Each of the four rotors on a small drone needs a shaft that joins its gear to its propeller hub. Heights are along the shaft's axis, from the arm's underside, in mm.

- Two oil-soaked bronze bushes, bore 2.5: one from 1.1 to 3.1, the other from 9.52 to 11.52, with its thrust face at 9.52.
- Plastic crown gear, bore 2.56, from 3.3 to 8.8, put on from below.
- Plastic hub, bore 2.27, from 12 to 16.2, put on from above once the shaft is through the upper bush.
- The hub's screw is M1.4 x 0.3. It comes from above, and its tip reaches down to 13.3.

The shaft turns at up to 8,900 rpm and passes 4.4 mN m. Thrust of 0.42 N and the gear's tooth force both push it upward. Blades hit furniture now and then. We build 1,200,000 a year.

Upward thrust needs a shoulder under the upper bush, so the shaft has a collar, 3.8 mm across, that ends 0.02 mm below the thrust face. The gear is pressed up against its other side.

From there the diameters follow the order of assembly. The lower journal, 2.46 mm, passes through the gear to leave a 2.6 mm seat with 0.04 mm of interference. The top steps down to 2.3 mm, so it slips through the upper bush and then grips the hub by 0.03 mm. Both seats are knurled to carry the torque in plastic.

At 1.2 million a year a shaft 14.9 mm long with a collar suits cold heading, which raises the collar from wire instead of cutting it from thicker bar. The steel is 420 stainless, because it hardens; the journals are ground afterwards to 0.04 mm of clearance. Where the upper journal meets the collar, a grinding wheel can't cut a sharp corner: it leaves a radius, and with only 0.02 mm of room on each side that would ride on the edge of the bush's bore and hold the collar off the thrust face. So the wheel ends in a groove in the journal beside the collar, 0.3 mm wide and 0.1 mm deep, turned before hardening. The journal still bears on 1.72 mm of the bush's 2 mm. The thread is 3.5 mm deep, and the screw uses 2.9 mm of it.

The part in build123d (millimetres):

```python
"""Rotor shaft. Both seats are knurled; the end is tapped for the hub screw."""

import math
from collections import namedtuple
from build123d import *

DRAFT = 1.0
Screw = namedtuple("Screw", "d length head high pilot clear")
SMALL = Screw(1.4, 4, 2.7, 1.16, 1.1, 1.6)
LONG = SMALL._replace(length=6)
HUB_SCREW, HUB_PITCH = LONG._replace(head=2.6, high=1), 0.3  # machine screw M1.4
CROWN_Z0 = 3.3
CROWN_Z1 = 8.8
THRUST_D, THRUST_Z = 3.8, 9.5  # the shaft's collar, up to which the gear is pressed
GROOVE_W, GROOVE_DEPTH = 0.3, 0.1  # beside the collar, where the wheel that grinds the upper journal ends
BUSH_BORE = 2.5
SHAFT_D, SHAFT_SEAT_D, SHAFT_END_D, SHAFT_Z0, SHAFT_Z1 = BUSH_BORE - 0.04, 2.6, 2.3, 1.3, 16.2
TAPPED, DRILLED = 3.5, 4.1  # depths of the hub screw's hole in the shaft
COLLAR_Z = 12
ON_BASE = (Align.CENTER, Align.CENTER, Align.MIN)


def tan(degrees):
    return math.tan(math.radians(degrees))


def boss(places, d, root, tip, draft=DRAFT / 2, mode=Mode.ADD):
    """Round posts or holes, d across at height root, that narrow by the draft toward tip."""
    radii = [d / 2, d / 2 - abs(tip - root) * tan(draft)]
    with Locations(*[(x, y, min(root, tip)) for x, y in places]):
        if draft:
            Cone(*(radii if tip > root else radii[::-1]), abs(tip - root), align=ON_BASE, mode=mode)
        else:
            Cylinder(d / 2, abs(tip - root), align=ON_BASE, mode=mode)


def bore(places, d, mouth, floor, draft=0):
    boss(places, d, mouth, floor, draft, Mode.SUBTRACT)


def turned(profile, axis=Axis.Z, mode=Mode.ADD):
    """Revolves a profile of (x, z) points."""
    return revolve(Face(Wire.make_polygon([(x, 0, z) for x, z in profile])), axis, mode=mode)


def shaft_profile(journal=SHAFT_D):
    """From below: journal, the gear's seat, collar, groove, journal, and the hub's seat, which is thin enough to pass through the upper bush."""
    r, seat, end, edge = journal / 2, SHAFT_SEAT_D / 2, SHAFT_END_D / 2, 0.2
    return [(0, SHAFT_Z0), (SHAFT_D / 2 - edge, SHAFT_Z0), (r, SHAFT_Z0 + edge), (r, CROWN_Z0 + edge), (seat, CROWN_Z0 + 2 * edge), (seat, CROWN_Z1),
            (THRUST_D / 2, CROWN_Z1), (THRUST_D / 2, THRUST_Z), (r - GROOVE_DEPTH, THRUST_Z), (r - GROOVE_DEPTH, THRUST_Z + GROOVE_W),
            (r, THRUST_Z + GROOVE_W), (r, COLLAR_Z - edge), (end, COLLAR_Z),
            (end, SHAFT_Z1 - edge), (end - edge / 2, SHAFT_Z1), (0, SHAFT_Z1)]


with BuildPart() as shaft:
    turned(shaft_profile())
    bore([(0, 0)], HUB_SCREW.d, SHAFT_Z1, SHAFT_Z1 - TAPPED)
    bore([(0, 0)], HUB_SCREW.d - HUB_PITCH, SHAFT_Z1, SHAFT_Z1 - DRILLED)

result = shaft.part
```
